Join a 3 kg target box to the single arm that swings it. The arm is an aluminium plate 15 mm thick, standing upright on the middle plane. Its front edge is flush with the box's front, and it ends at the box's underside, which is the datum for heights. Only that front edge is free for fastening.

The box's front is a 1.5 mm aluminium web. Behind it stand two aluminium pillars, 16 mm in diameter and threaded M8, 62 mm to each side of the middle at height 37. All load should go into them.

As the arm starts and brakes, the joint sees up to 29 N m, bending the box forward or back. The target is swapped now and then by removing as few screws as possible. Armour stands in front of the joint while the target is up. One per robot, 150 robots a year.

Both faces to be joined lie in one plane, so a flat T laid across them is enough. It is laser-cut from 10 mm S355, its holes are drilled in a jig, and it is powder-coated.

The stem is 36 mm wide and reaches 50 mm down the arm. Two M6 screws at 10 and 40 mm below the datum enter the arm's edge. When the box bends back, the clamp pivots on the arm's top and the lower screw takes 29 / 0.040 = 725 N. At the upper hole the stem carries 29,000 / 490 = 59 MPa.

The bar is 24 mm high, centred on the pillars. Each side takes half the moment in twist, about 24 MPa. Two M8 screws go through it into the pillars, and removing those two frees the box from the arm. The bar runs on to 200 mm, so it also backs the thin web beyond the pillars.

CAD program (build123d, mm):

```python
"""Target clamp."""

from build123d import *

SIDES = (-1, 1)
CLEAR = {3: 3.4, 4: 4.5, 5: 5.5, 6: 6.6, 8: 9, 10: 11, 12: 12.5}  # ISO 273 clearance holes, the M12 one closer than the standard
CLAMP_W, CLAMP_BAR, CLAMP_STEM, CLAMP_T, CLAMP_H, CLAMP_SCREW_HS = 200, 24, 36, 10, 37, (-40, -10)
PILLAR_X = 62


def holes(d, places, depth=1500):
    """Holes that reach half the depth to each side of their places."""
    with Locations(*places):
        Cylinder(d / 2, depth, mode=Mode.SUBTRACT)


def outline(points):
    """A face through the points, in either sense."""
    face = Face(Wire.make_polygon(points))
    return face if face.normal_at().Z > 0 else Face(Wire.make_polygon(points[::-1]))


low, neck, top = CLAMP_SCREW_HS[0] - 10, CLAMP_H - CLAMP_BAR / 2, CLAMP_H + CLAMP_BAR / 2
half = [(CLAMP_STEM / 2, low), (CLAMP_STEM / 2, neck), (CLAMP_W / 2, neck), (CLAMP_W / 2, top)]
with BuildPart() as clamp:
    with BuildSketch() as blank:
        add(outline(half + [(-x, h) for x, h in half[::-1]]))
        fillet(blank.vertices(), 4)
    extrude(amount=CLAMP_T)
    holes(CLEAR[6], [(0, h) for h in CLAMP_SCREW_HS])
    holes(CLEAR[8], [(s * PILLAR_X, CLAMP_H) for s in SIDES])

result = clamp.part
```
